For a toy astronaut, 72 mm tall without its helmet, 60,000 a year, design the left arm, which swings at the shoulder and stays where it is put. With the shoulder's outer face as datum, the torso has a 4.0 mm hole, and inside it a sprung fork 1.3 mm thick, with a slot 2.7 mm wide, rises from below at 3.9 to 5.2 mm depth to lock the arm. The wrist lies 20 mm below the shoulder, 3 mm ahead and 2.4 mm outward, pointing 30° forward; there a hand brings a 2.8 mm split stud whose barbs, 3.8 mm across, hook 3.75 mm in. On the outside, 15.7 mm below and 0.6 mm ahead, a guard plugs in with an oblong peg of about 1.6 by 2.4 mm, its long side along the forearm (30° forward), that reaches 1.6 mm deep.

The arm is a shell about 6 mm thick, open toward the body, where the opening is hidden. That keeps the outer wall at 1.7 mm and gives the hand's barbs somewhere to hook. ABS is stiff enough, as the fork and the hand do the springing.

A 3.8 mm stub goes through the torso's hole. Its groove, 2.6 mm across, runs from 3.6 to 5.1 mm depth. The groove's inner end therefore bends the fork outward by 0.12 mm, and the fork draws the arm against the torso: that is the shoulder's brake.

At the wrist a 3.0 mm bore, 3.6 mm long, opens into the hollow. The hollow's end there is square to the bore and 4 mm wide, so both barbs seat fully. The guard's hole goes through the outer wall and is oblong, so the guard can't turn. Raised pads mark shoulder and elbow. The piece is injection moulded. A solid shoulder would be 6.5 mm through its pad, nearly four times the 1.7 mm wall, so it would show a sink mark and cool slowly. It is therefore cored by a blind hole from outside, in line with the stub, 2 mm across and 4.5 mm deep, which leaves about 3 mm of plastic above and beside it, and 1.3 mm toward the hollow. With the solid 3.8 mm stub behind it, that is still about twice the wall, so a faint sink may remain, and the first mouldings must be checked for it.

The model, in CadQuery:

```python
"""Left arm. The origin is on the stub's axis at the shoulder's outer face; +x is outward, -y ahead, +z up.
SHOULDER_X, GROOVE_X and STUB_END count from the astronaut's middle."""

import math
import cadquery as cq

DRAFT = 0.7
SLIP = 0.2  # close fit, on diameter
SHOULDER_X = 11
SHOULDER_D, GROOVE_D, GROOVE_X, STUB_END = 4, 2.6, (5.9, 7.4), 4.5
WRIST = (-3, -20)
ELBOW_BEND = 30
HAND_X = 2.4
ARM_THICK = 6.1
ARM_WALL = 1.7
WRIST_D, WRIST_LENGTH, WRIST_BARB = 3, 3.6, 0.4
GUARD_AT, GUARD_PEG = (-1, -16.5), (-0.8, 0.8, -0.3, 2.1, 0.5)  # the oblong peg can't turn


def rect(u0, u1, v0, v1, r=0):
    return [(u0, v0, r), (u1, v0, r), (u1, v1, r), (u0, v1, r)]


def polar(r, angle, u=0, v=0):
    return u + r * math.cos(math.radians(angle)), v + r * math.sin(math.radians(angle))


def turned(corners, angle, u=0, v=0):
    c, s = polar(1, angle)
    return [(u + p[0] * c - p[1] * s, v + p[0] * s + p[1] * c, *p[2:]) for p in corners]


def hexagon(u, v, across_flats):
    return [polar(across_flats / math.sqrt(3), 30 + 60 * k, u, v) for k in range(6)]


def outline(corners, level, inset=0):
    """The closed outline at x = level through counterclockwise corners (y, z, radius), drawn in all round by inset."""
    flat = [cq.Vector(c[0], c[1]) for c in corners]
    path = cq.Workplane("YZ", origin=(level, 0, 0))
    for k, corner in enumerate(corners):
        a = (flat[k] - flat[k - 1]).normalized()
        b = (flat[(k + 1) % len(flat)] - flat[k]).normalized()
        bend = math.atan2(a.cross(b).z, a.dot(b))
        at = flat[k] + cq.Vector(-a.y - b.y, a.x + b.x) * (inset / (1 + a.dot(b)))
        r = max(corner[2] - math.copysign(1, bend) * inset, 0.1) if len(corner) > 2 and corner[2] else 0
        run = r * math.tan(abs(bend) / 2)
        start, end = at - a * run, at + b * run
        path = path.lineTo(start.x, start.y) if k else path.moveTo(start.x, start.y)
        if r:
            crown = at + (b - a).normalized() * (r / math.cos(bend / 2) - r)
            path = path.threePointArc((crown.x, crown.y), (end.x, end.y))
    return path.close()


def pillow(corners, levels):
    """A loft through one outline, drawn in by each (level, inset)."""
    wires = [outline(corners, level, inset).val() for level, inset in levels]
    return cq.Workplane(obj=cq.Solid.makeLoft(wires, True))


def arm_hollow():
    """Its square end is the seat of the hand's barbs."""
    reach = WRIST_D / 2 + WRIST_BARB + 0.1
    return [(-2.1, -2.3), (-0.7, -11), *turned([(-reach, WRIST_LENGTH), (reach, WRIST_LENGTH)], -ELBOW_BEND, *WRIST), (3.4, -12), (2.6, -2.3)]


slope = math.tan(math.radians(DRAFT))
cuff = turned([(-3.2, -3), (3.2, -3)], -ELBOW_BEND, *WRIST)
wrist = cq.Plane(cq.Location((HAND_X, *WRIST), (-ELBOW_BEND, 0, 0)))

arm = pillow(
    [(-4.2, 4.2, 4), (-3.9, -4), (-2.4, -11, 3), *cuff, (5.4, -12.5, 5), (4.2, 4.2, 4)],
    [(0, 0.6), (1, 0.12), (HAND_X, 0), (4, 0.25), (5.3, 0.9), (ARM_THICK, 2)],
)
for y, z in ((0, -0.6), (1.1, -9)):  # pads on shoulder and elbow
    arm = arm.union(pillow(hexagon(y, z, 4.4), [(ARM_THICK - 1.2, -0.3), (ARM_THICK + 0.4, 0.3)]))

arm = arm.cut(cq.Workplane(wrist).rect(18, 18).extrude(-9))
arm = arm.cut(cq.Workplane(wrist).circle(WRIST_D / 2).extrude(WRIST_LENGTH + 0.5))

floor = ARM_THICK - ARM_WALL
arm = arm.cut(pillow(arm_hollow(), [(-1, -slope * (floor + 1)), (floor, 0)]))

# The shoulder's stub, grooved for the fork in the torso
r, (head, journal), end = (SHOULDER_D - SLIP) / 2, (x - SHOULDER_X for x in GROOVE_X), STUB_END - SHOULDER_X
stub = (
    cq.Workplane("XY")
    .polyline([
        (1, 0), (1, r), (journal, r), (journal, GROOVE_D / 2), (head, GROOVE_D / 2), (head, r), (end + 0.3, r),
        (end, r - 0.3), (end, 0),
    ])
    .close()
    .revolve(360, (0, 0, 0), (1, 0, 0))
)
arm = arm.union(stub)

# A blind hole from outside, 4.5 deep from the pad's face, cores the shoulder
depth = 4.5 + 0.6
core = cq.Solid.makeCone(1, 1 + slope * depth, depth, cq.Vector(ARM_THICK + 0.4 - 4.5, 0, 0), cq.Vector(1, 0, 0))
arm = arm.cut(cq.Workplane(obj=core))

arm = arm.cut(outline(turned(rect(*GUARD_PEG), -ELBOW_BEND, *GUARD_AT), floor - 0.2).extrude(ARM_WALL + 1.2))

result = arm
```
